This worm wheel turns the thumb of a prosthetic hand sideways, through 95°, at a 32:1 reduction. It must also slip when someone pushes the thumb, so it is clamped between two flat steel faces with 1590 N and has no key.

From the wheel's centre:
- Worm axis at 11 mm. Hardened steel, single start, right-handed, pitch 1.571 mm, pitch diameter 6 mm, outside 6.8 mm, thread 0.3 mm thinner than standard, 20° flanks.
- Clamping faces reach out to 14.8 mm diameter.
- The upper face has a centring hub, 11.97 mm in diameter and 2.9 mm long, which must not touch the lower face.
- The housing is hollowed to 9 mm radius, toward the worm only.

The worm is already in place when the wheel goes in over a 6 mm spigot with a 10 mm cross pin, 2 mm thick and turned to within 10° of the worm's direction; the hub follows. The clutch slips at 2.2 N m at most. It is greased. Quantity: 500 a year.

Slip limits the tooth load to 2.2 N m / 8 mm = 275 N. On one tooth that is about 270 MPa, which hard-drawn phosphor bronze bar bears, as it yields near 400 MPa. Cast phosphor bronze yields near 150 MPa and must not be used. Bronze runs well on a hardened worm.

The wheel is a plain ring: 32 teeth of module 0.5, 3.2 mm thick, with a 12 mm bore. The thickness leaves the 2.9 mm hub 0.3 mm short of the lower face, so the clamp force goes through the ring. The wide bore lets the ring drop over the spigot beside the worm and then move sideways into mesh, before the hub centres it. To pass the worm the ring stands at least 1.25 mm off centre, for which the pin must lie along the worm; pointing at the worm, it would leave only 1 mm.

The teeth are thickened by the 0.3 mm that the worm's thread gives up. A hob of the worm's size is plunged into a hollowed rim, so each tooth touches the thread along a line across its face and not at a point. The rim measures 17.7 mm and clears the housing's hollow. A 0.2 mm chamfer leads the hub in.

CAD program (build123d, mm):

```python
"""Swivel wheel."""

import math
from build123d import *

LEAD_IN = 0.3  # a bore's chamfer where no other is given; this wheel's is CLUTCH_LEAD_IN
MODULE, PRESSURE, BACKLASH = 0.5, 20, 0.04  # worm gearing
SHIFT, TOOTH_GAIN = 0.2, 0.3  # the wheels' teeth stand so many modules further out than standard and are so much thicker, the worm's harder thread lower and thinner
WORM_D = 6
WORM_TIP = WORM_D / 2 + (1 - SHIFT) * MODULE
HOB_R = WORM_TIP + MODULE / 4  # the wheels' hob is the worm, with the root clearance added
THROAT_D, THROAT_DEEP = 7, 0.25  # the hollow that is turned in a wheel's rim
WORM_LEAD = math.pi * MODULE
SWIVEL_TEETH, SWIVEL_FACE = 32, 3.2
CLUTCH_LEAD_IN = 0.2  # on the wheel's bore
CLUTCH_BORE = 12


def polar(r, angle):
    return r * math.cos(math.radians(angle)), r * math.sin(math.radians(angle))


def lofted(*faces, ruled=True):
    return Solid.make_loft([f.outer_wire() for f in faces], ruled)


def rod(d, start, end, end_d=None):
    """A cylinder, or a cone, between two points."""
    way = Vector(end) - Vector(start)
    plane = Plane(Vector(start), z_dir=way)
    return Solid.make_cone(d / 2, end_d / 2, way.length, plane) if end_d else Solid.make_cylinder(d / 2, way.length, plane)


def mouth(d, at, along, lead_in=LEAD_IN):
    """The chamfer of a bore."""
    return rod(d + 2 * lead_in, at, Vector(at) + Vector(along) * (lead_in + 0.1), d - 0.2)


worm_gap = lambda r: WORM_LEAD / 2 + TOOTH_GAIN + 2 * (r - WORM_D / 2) * math.tan(math.radians(PRESSURE))
throat_r = lambda teeth: MODULE * (teeth / 2 + 1 + SHIFT)
root_r = lambda teeth, z: (MODULE * teeth + WORM_D) / 2 - math.sqrt(HOB_R ** 2 - z * z)


def gap_angle(teeth, r, z, side):
    """How far to one side the hob's thread sweeps at radius r and height z, as it rolls with the wheel."""
    pitch, reach = MODULE * teeth / 2, math.acos(min(root_r(teeth, z) / r, 1))

    def swept(turn):
        depth = pitch + WORM_D / 2 - r * math.cos(turn)
        flank = (WORM_LEAD + BACKLASH - worm_gap(math.hypot(depth, z))) / 2 + side * WORM_LEAD * math.atan2(z, depth) / math.tau
        return math.degrees(turn + (flank - r * math.sin(turn)) / pitch)

    return side * max(map(swept, steps(-reach, reach, 60)))


def tooth_gap(teeth, z):
    """The section of one gap at height z."""
    root, rim = root_r(teeth, z), throat_r(teeth) + 0.1 + z * z / THROAT_D
    radii = [root + (rim - root) * t * t for t in steps(0, 1, 6)]
    left, right = ([Vector(*polar(r, gap_angle(teeth, r, z, side)), z) for r in radii] for side in (1, -1))
    flanks = [Edge.make_spline(points, parameters=list(range(7))) for points in (right, left[::-1])]
    return Face(Wire([flanks[0], Edge.make_line(right[-1], left[-1]), flanks[1], Edge.make_line(left[0], right[0])]))


def worm_wheel_blank(teeth, face):
    with BuildPart() as blank:
        Cylinder(throat_r(teeth) + THROAT_DEEP, face)
        Torus(throat_r(teeth) + THROAT_D / 2, THROAT_D / 2, mode=Mode.SUBTRACT)
    return blank.part


def worm_wheel_teeth(teeth, face):
    """Throated, right-handed and centred on z = 0; a tooth points along +x. Each touches the worm on a line across its face, in molybdenum disulphide grease."""
    gap = lofted(*[tooth_gap(teeth, z) for z in steps(-face / 2 - 0.1, face / 2 + 0.1, 8)], ruled=False)
    with BuildPart() as wheel:
        add(worm_wheel_blank(teeth, face))
        with PolarLocations(0, teeth, start_angle=180 / teeth):
            add(gap, mode=Mode.SUBTRACT)
    return wheel.part


def steps(start, end, count):
    return [start + (end - start) * k / count for k in range(count + 1)]


DOWN = (0, 0, -1)

with BuildPart() as wheel:
    add(worm_wheel_teeth(SWIVEL_TEETH, SWIVEL_FACE))
    Cylinder(CLUTCH_BORE / 2, SWIVEL_FACE, mode=Mode.SUBTRACT)
    add(mouth(CLUTCH_BORE, (0, 0, SWIVEL_FACE / 2), DOWN, CLUTCH_LEAD_IN), mode=Mode.SUBTRACT)

result = wheel.part
```
